Please draw the lower half of a clamp that holds an antenna mast on a 20 mm square arm. It lies across the arm's underside.

Take the middle of its upper face as datum. A rubber pad, 18 x 8 x 3 mm, is stuck there with its length across the arm. At 13.5 mm to each side stands a post, 6 mm in diameter and 20 mm high, which fixes the clamp's height. The arm's underside ends up 2.5 mm above the datum, so the pad is squeezed by 0.5 mm; count on 100 N from it. M3 x 12 screws, the size already used on top of the clamp, come from below into the posts, which are threaded 8 mm deep. It vibrates with the arm, outdoors. We make 100 aircraft a year, with one such clamp each.

The strap is a short beam: two screws at its ends, 27 mm apart, and the pad's push in the middle. It must not bend noticeably, or the pad would lose part of its 0.5 mm squeeze.

I mill it from 6061-T6 bar as a plain bar with round ends, 35 mm long, 8 mm wide like the pad, and 6 mm thick. Even with the 100 N taken at one point, the bending moment is 100 x 27 / 4 = 675 N mm. Over a section modulus of 48 mm³ that makes 14 MPa, and the bar bends less than 0.01 mm.

Strength would allow a thinner bar. The 6 mm comes from the screws: a 12 mm screw then reaches 6 mm into the post, a good length of thread that stays clear of the end of the tapping. The two holes are 3.2 mm, with 2.4 mm of metal round them.

The model, in CadQuery:

```python
"""Mast strap. Lies under the arm and carries the rubber pad and the two posts that the mast's foot is screwed down on.
The origin is the middle of the lower face, so the brief's datum lies at z = 6; x runs across the arm"""

import cadquery as cq

HOLE = 3.2
MAST_BOLT_Y = 13.5
MAST_STRAP_W, MAST_STRAP_T = 8, 6


def both_sides(points):
    return [(side * x, y) for x, y in points for side in (1, -1)]


strap = (
    cq.Workplane("XY")
    .slot2D(2 * MAST_BOLT_Y + MAST_STRAP_W, MAST_STRAP_W)
    .extrude(MAST_STRAP_T)
    .faces(">Z")
    .workplane(origin=(0, 0, MAST_STRAP_T))
    .pushPoints(both_sides([(MAST_BOLT_Y, 0)]))
    .hole(HOLE)
)

result = strap
```
